Upright plate in a robot's head; the whole vertical axis is built on its front. Datum: x middle, z robot's base, rail seat in front.
- Behind, two arms: M5 (±17, 418.5/514.5), driven from the front; 4 mm dowels (±28, 514.5)
- Rails 12 wide, x ±31: M3, z 406.5 to 581.5, pitch 25
- Motor block, on a face 1.5 proud: M4 from behind (±10.5, 573.5/608.5), 4 mm dowels (−10.5, 556.5), (10.5, 590.5)
- Lower stop, 10 high from z 386, also 1.5 proud: M4 from behind (±36, 391)
- Sensor: M3 (−36, 592.5/611.5); lead bush 6.6 at (−19, 596)
- Rear pillars M4 (±33, 569.5/660); earth M4 (8, 640)
- Head cover, 99 inside: M4 into both edges, z 408/547/686, 5 behind the seat
- Load: 537 N upward, 73 ahead of the seat
- 400 yearly

With the ram up, the plate stands free above the upper arm and bends about the middle of its thickness, 5 mm behind the seat, with 537 x 0.078 = 42 N m. In 10 mm 6061, with the holes on that line taken out of the width, this gives about 35 MPa. The plate is 98.4 mm wide, which leaves 0.3 mm on each side in the cover, and runs from z 386 to 697 to reach the upper cover screws.

I mill it from plate. The front keeps a band 50 mm wide and 1.5 mm higher than the rail seats. Its edges are the shoulders that both rails are pushed against, so they come out parallel without a gauge. The band also carries the motor block. At the foot it widens to the full plate for the lower stop.

The arm bolts are counterbored 5.5 mm, so their heads stay below the band and clear of moving parts. Their dowel holes are blind, from the back. The edge threads lie in the middle of the 10 mm thickness, which is just enough for M4.

CAD program (FreeCAD, mm):

```python
"""Backbone, drawn lying on its back: y is the brief's z, from the robot's base, and z counts forward from the rail seat."""

import math
import FreeCAD as App
import Part
from FreeCAD import Vector

PITCH = {2.5: 0.45, 3: 0.5, 4: 0.7, 5: 0.8, 6: 1, 8: 1.25}  # ISO metric coarse
CLEARANCE = {3: 3.4, 4: 4.5, 5: 5.5, 6: 6.6}
COUNTERBORE = {3: 6, 4: 7.5, 5: 9.5}
DRILL_POINT = 140
BACKBONE_SINK = 5.5
LEAD_IN = 0.5
DOWEL_D = 4
DOWEL_DEPTH = 7
SHEET_T = 1.5
Z_STROKE = 100
OVERTRAVEL = 3  # to the buffers and bumpers
Z_OVERTRAVEL_UP = 1.5  # a squeezed bumper still keeps the tool plate off the head
SHOULDER = 1.5  # rails lie against it; the motor block and the lower stop stand on it
BEAM_Z = 466.5
RAILS = {12: dict(w=12, h=8, waist=10, pitch=25, top=13, gap=3, wide=27, long=34.7, steel=21.7, holes=(20, 15), deep=3.5),
         15: dict(w=15, h=10, waist=12.6, pitch=40, top=16, gap=4, wide=32, long=42.1, steel=26.7, holes=(25, 20), deep=4)}
Z_RAIL_U = 31
Z_RAIL_L = 185
ARM_U = 48
ARM_BOLT_V = 17
ARM_DOWEL_V = 28
SENSOR_AHEAD = 20
SENSOR_HOLES = 19
X_SENSOR_U = 38.5
Z_SENSOR_U = -36
LEAD_HOLE = 6.6
LEAD_HOLE_OFF = 17
X_LEAD_HOLE_OFF = 18
Z_LEAD_HOLE_LOWER = 6
HEAD_W = 102
HEAD_REARS = (-21, 35.5, 53.5)
HEAD_SCREW_Y, HEAD_SCREW_ZS = -26, (408, 547, 686)
BACKBONE_W, BACKBONE_T, BACKBONE_LOW, BACKBONE_TOP = HEAD_W - 2 * SHEET_T - 0.6, 10, 386, 697
Z_SEAT_Y = HEAD_REARS[0] - BACKBONE_T
Z_CARRIAGE_L = 76
Z_BOSS_L = 32
Z_STOP_T = 10
Z_STOP_SCREW_U = 36
BUMPER_H = 7
Z_CARRIAGE_V = BACKBONE_LOW + Z_STOP_T + BUMPER_H + OVERTRAVEL + Z_STROKE + Z_CARRIAGE_L / 2
Z_RAIL_V = Z_CARRIAGE_V - Z_STROKE / 2
Z_BLOCK_NOSE = 8
Z_BLOCK_SCREWS = [(u, v) for u in (-10.5, 10.5) for v in (19, 54)]
Z_BLOCK_DOWELS = [(-10.5, 2), (10.5, 36)]
Z_SHOULDER_V = Z_CARRIAGE_V - Z_CARRIAGE_L / 2 + Z_BOSS_L + Z_OVERTRAVEL_UP + BUMPER_H + Z_BLOCK_NOSE
BACK_PILLAR_U, BACK_PILLAR_ZS = 33, (569.5, 660)
HEAD_EARTH_V = 640
CHAIN_LANES = dict(earth=(8, 81.5), brake=(11.5, 85.5), sensor=(15, 89.5), encoder=(19.5, 95), power=(25.5, 102))  # the cables behind the head: x, then y in their chain; only the earth's x is used here
UP = Vector(0, 0, 1)
DOWN = Vector(0, 0, -1)
LEFT = Vector(-1, 0, 0)
RIGHT = Vector(1, 0, 0)


def facing(way, tool, points):
    """Copies of a tool at points, its z looking out of the work, along way."""
    turn = App.Rotation(UP, way)
    return [tool.transformed(App.Placement(Vector(*point), turn).toMatrix()) for point in points]


def grid(across, along):
    return [(a * across / 2, b * along / 2) for a in (-1, 1) for b in (-1, 1)]


def drilled(d, depth, core, further):
    point = core / 2 / math.tan(math.radians(DRILL_POINT / 2))
    hole = Part.makeCylinder(d / 2, depth, Vector(0, 0, -depth))
    return hole.multiFuse([
        Part.makeCylinder(core / 2, depth + further, Vector(0, 0, -depth - further)),
        Part.makeCone(0, core / 2, point, Vector(0, 0, -depth - further - point)),
    ])


def tapped(d, depth):
    """Blind threads, drilled two pitches deeper."""
    return drilled(d, depth, d - PITCH[d], 2 * PITCH[d])


def reamed(d, depth):
    """Blind reamed holes, drilled 1 deeper."""
    return drilled(d, depth, round(d) - 0.2, 1).fuse(bored(d, LEAD_IN, LEAD_IN))


def bored(d, depth, lead_in=0):
    hole = Part.makeCylinder(d / 2, depth, Vector(0, 0, -depth))
    if lead_in:
        hole = hole.fuse(Part.makeCone(d / 2, d / 2 + lead_in, lead_in, Vector(0, 0, -lead_in)))
    return hole


def sunk(d, sink, depth):
    """Clearance holes for cap screws, counterbored."""
    return bored(CLEARANCE[d], depth).fuse(bored(COUNTERBORE[d], sink))


def about(size, middle=0):
    return middle - size / 2, middle + size / 2


def rail_holes(size, length):
    pitch = RAILS[size]["pitch"]
    count = int((length - 10) // pitch) + 1
    return [(k - (count - 1) / 2) * pitch for k in range(count)]


def rail_screws(size, length, u, v):
    return [(side * u, v + at) for side in (-1, 1) for at in rail_holes(size, length)]


def sensor_screws(u, v):
    return [(u, at) for at in about(SENSOR_HOLES, v)]


def lead_hole(u, v):
    """Inboard of its sensor; that of X further, to leave a wall at the rail's shoulder, and that of Z lower, to miss the motor block's flare."""
    return u - math.copysign(X_LEAD_HOLE_OFF if u == X_SENSOR_U else LEAD_HOLE_OFF, u), v - Z_LEAD_HOLE_LOWER * (u == Z_SENSOR_U)


Z_SENSOR_V = Z_CARRIAGE_V + Z_CARRIAGE_L / 2 + SENSOR_AHEAD
ARM_BOLTS = [(u, BEAM_Z + v) for u, v in grid(2 * ARM_BOLT_V, 2 * ARM_U)]
ARM_DOWELS = [(u, BEAM_Z + ARM_U) for u in (-ARM_DOWEL_V, ARM_DOWEL_V)]
Z_STOP_SCREWS = [(u, BACKBONE_LOW + Z_STOP_T / 2) for u in (-Z_STOP_SCREW_U, Z_STOP_SCREW_U)]
BACK_PILLARS = [(u, v) for u in (-BACK_PILLAR_U, BACK_PILLAR_U) for v in BACK_PILLAR_ZS]
HEAD_EARTH_AT = (CHAIN_LANES["earth"][0], HEAD_EARTH_V)


def make_backbone():
    whole, lane = BACKBONE_T + SHOULDER, Z_RAIL_U - RAILS[12]["w"] / 2
    backbone = Part.makeBox(BACKBONE_W, BACKBONE_TOP - BACKBONE_LOW, whole, Vector(-BACKBONE_W / 2, BACKBONE_LOW, -BACKBONE_T))

    # rail seats, either side of the shoulder
    low = BACKBONE_LOW + Z_STOP_T
    seat = Part.makeBox(BACKBONE_W / 2 - lane, BACKBONE_TOP - low, SHOULDER, Vector(lane, low, 0))
    corner = Vector(lane, low, SHOULDER / 2)
    seat = seat.makeFillet(5, [e for e in seat.Edges if (e.CenterOfMass - corner).Length < 1e-4])
    backbone = backbone.cut([seat, seat.mirror(Vector(0, 0, 0), RIGHT)])

    holes = []
    for tool, places in (
        (bored(3, whole), rail_screws(12, Z_RAIL_L, Z_RAIL_U, Z_RAIL_V) + sensor_screws(Z_SENSOR_U, Z_SENSOR_V)),
        (bored(4, whole), [*BACK_PILLARS, HEAD_EARTH_AT]),
        (bored(CLEARANCE[4], whole), Z_STOP_SCREWS + [(u, Z_SHOULDER_V + v) for u, v in Z_BLOCK_SCREWS]),
        (bored(DOWEL_D, whole, LEAD_IN), [(u, Z_SHOULDER_V + v) for u, v in Z_BLOCK_DOWELS]),
        (sunk(5, BACKBONE_SINK, whole), ARM_BOLTS),
        (bored(LEAD_HOLE, whole), [lead_hole(Z_SENSOR_U, Z_SENSOR_V)]),
    ):
        holes += facing(UP, tool, [(u, v, SHOULDER) for u, v in places])
    holes += facing(DOWN, reamed(DOWEL_D, DOWEL_DEPTH - 1), [(u, v, -BACKBONE_T) for u, v in ARM_DOWELS])
    for way in (LEFT, RIGHT):
        holes += facing(way, tapped(4, 8), [(way.x * BACKBONE_W / 2, v, Z_SEAT_Y - HEAD_SCREW_Y) for v in HEAD_SCREW_ZS])
    return backbone.cut(holes).removeSplitter()


result = make_backbone()
Part.show(result)
```
